As the robot turns about its vertical axis, a 27 mm cable bundle rolls upright in a ring-shaped lane in the base. Please design the lane's inner wall.

Radii run from the axis, heights from the base's underside, and 0° is the front. Angles run anticlockwise, seen from above.
- The wall stands on a floor at height 28. Three screw feet, designed separately, join its lower edge from inside at 0° and ±75°.
- Inside, a stop lug sweeps out to radius 312. Its wider foot comes down to 265.
- Outside, a cable clamp sweeps from radius 320 outward and hangs down to 246. Its foot passes overhead at 281.
- A fixed housing fills 107° to 253° up to height 225. The bundle also lies on top of it.
- An M16 drain plug at 90°, height 188, sits inside the wall and must stay within reach.

The place is dusty and can be damp. We need 1,500 a year.

The wall has to fit between a lug at radius 312 and a clamp at 320, so it must be thin and round. I use 1.5 mm DC01 sheet, laser-cut flat with its openings, rolled to a drum and welded at one seam. Powder coating protects it from damp.

An inside radius of 316 leaves 4 mm to the lug. The outside, at 317.5, leaves 2.5 mm to the clamp. The seam must therefore be dressed flush.

The drum runs from the floor at 28 up to 262, which is 3 mm under the lug's foot. At the rear a 149° opening clears the housing, with its upper edge at 226, 1 mm above the housing's top. The 36 mm band left above it still covers the 27 mm bundle lying there, and keeps the drum a closed ring.

A 36 mm window at 90° gives a key access to the drain plug.

The laser leaves sharp edges, on which powder coating runs thin, and the moving bundle can rub on those of the window, the rear opening and the drum's top. These are therefore rounded to 0.5 mm on both faces, after the seam is dressed and before the drum is coated. The rear opening's upper corners have a 5 mm radius, which the rounding tool can follow. They stay clear of the housing, whose ends are 8 mm from the opening's.

CAD program (CadQuery, mm):

```python
"""Loop guide."""

import math
import cadquery as cq

CARRIER_PILOT = 10
TROUGH_FLOOR = 28
A1_FACE = 207  # height of a machined face in the base
GUARD_SHEET = 1.5
BASE_TOP = A1_FACE + CARRIER_PILOT
DRAIN_MOUTH = (0, 235.5, A1_FACE - 19)  # the drain plug's mouth, inside the wall
DOG_HOUSING_HALF = 73  # degrees to each side of -x
DOG_COVER_THICK = 8
LOOP_GUIDE, LOOP_GUIDE_TOP, LOOP_GUIDE_ARCH = 316, 262, (DOG_HOUSING_HALF + 1.5, BASE_TOP + DOG_COVER_THICK + 1)  # inside radius; it arches over the fixed housing
DRAIN_WINDOW = 36
ARCH_CORNER = 5  # radius of the rear opening's upper corners
EDGE_ROUND = 0.5  # on both faces, where the cable bundle can rub

half, soffit = LOOP_GUIDE_ARCH
reach = LOOP_GUIDE + 5
spread = reach * math.tan(math.radians(half))

part = (
    cq.Workplane("XY", origin=(0, 0, TROUGH_FLOOR))
    .circle(LOOP_GUIDE + GUARD_SHEET)
    .circle(LOOP_GUIDE)
    .extrude(LOOP_GUIDE_TOP - TROUGH_FLOOR)
)

arch = cq.Workplane("XY").polyline([(0, 0), (-reach, spread), (-reach, -spread)]).close().extrude(soffit)
part = part.cut(arch)
part = (
    part.edges()
    .filter(lambda e: abs(e.Center().z - soffit) < 1 and e.Length() < 2 * GUARD_SHEET)
    .fillet(ARCH_CORNER)
)

window = cq.Workplane("XZ", origin=DRAIN_MOUTH).circle(DRAIN_WINDOW / 2).extrude(-100)
part = part.cut(window)

# all cut faces but the one on the floor; their short edges only cross the sheet
cut_faces = part.faces().sort(lambda f: f.Area())[:-2].sort(lambda f: f.Center().z)[1:]
result = cut_faces.edges().filter(lambda e: e.Length() > 2 * GUARD_SHEET).fillet(EDGE_ROUND)
```
